Everything that enters a robot arm comes through one panel at the rear of its base. Please design that panel; we build 1,500 arms a year.

Coordinates are sideways from the middle, positive to the left as seen from behind the arm, and up from the base's underside. The base has an opening 160 × 124 mm centred at (0, 110), a flat face with a rubber gasket round it, and M6 threads at (±89, 45), (±89, 110) and (±89, 175). The panel carries:

- a plug socket at (0, 149), body 111 × 34, with four M4 screws at ±65 and ±16 from its centre
- a battery case at (34, 88), with a 9 mm neck and two M4 screws 35 to each side
- an air inlet with an M12 thread at (−30, 70)
- an M6 earth stud at (−62, 68).

Socket and battery screws go in from outside. The joint must keep out dust and splashes to IP54.

The panel is a flat plate that closes an opening and holds four fittings, so it is laser-cut from S235, tapped and powder coated, with no bends. For the coating, the tapped holes and the air inlet's hole are plugged, and a circle of 14 mm round the earth stud is masked on the inside: powder there could keep the panel itself off earth.

It measures 196 × 160, which overlaps the opening by 18 all round. The gasket and the six screws lie in that border.

The thickness, 4.76 mm, comes from the threads. It has room for 6.8 turns of M4 thread and 4.8 of M6, so the socket and battery case need no nuts inside the base.

The socket's cut-out is 112 × 35, half a millimetre clear on each side. The battery neck gets a 10 mm hole and the air inlet one of 12.2. The six fixing holes are 6.6, enough to line up with the cast base.

CAD program (OpenSCAD, mm):

```openscad
// Connector plate, seen from inside the base: x is sideways, y is up from the base's underside, and z = 0 is the outer face.

$fn = 96;

heavy = 4.76;
clear_6 = 6.6;
window_z = 110;

size = [196, 160];
screws = grid(both(89), [45, 110, 175]);
socket = [0, 149];
socket_hole = [112, 35];
socket_screws = grid(both(65), both(16));
battery = [34, 88];
battery_ears = grid(both(35), [0]);
air = [-30, 70];
earth = [-62, 68];

function both(v) = [-v, v];

function grid(us, vs) = [for (u = us, v = vs) [u, v]];

function around(centre, points) = [for (p = points) centre + p];

module centred(size, radius, at = [0, 0]) {
    translate(at)
        offset(r = radius)
            square([size.x - 2 * radius, size.y - 2 * radius], center = true);
}

module discs(d, points) {
    for (at = points)
        translate(at)
            circle(d = d);
}

linear_extrude(height = heavy)
    difference() {
        centred(size, 8, [0, window_z]);
        discs(clear_6, screws);
        discs(10, [battery]);
        centred(socket_hole, 3, socket);

        // M4 and M6 tapped holes
        discs(4, concat(around(socket, socket_screws), around(battery, battery_ears)));
        discs(6, [earth]);

        discs(12.2, [air]);
    }
```
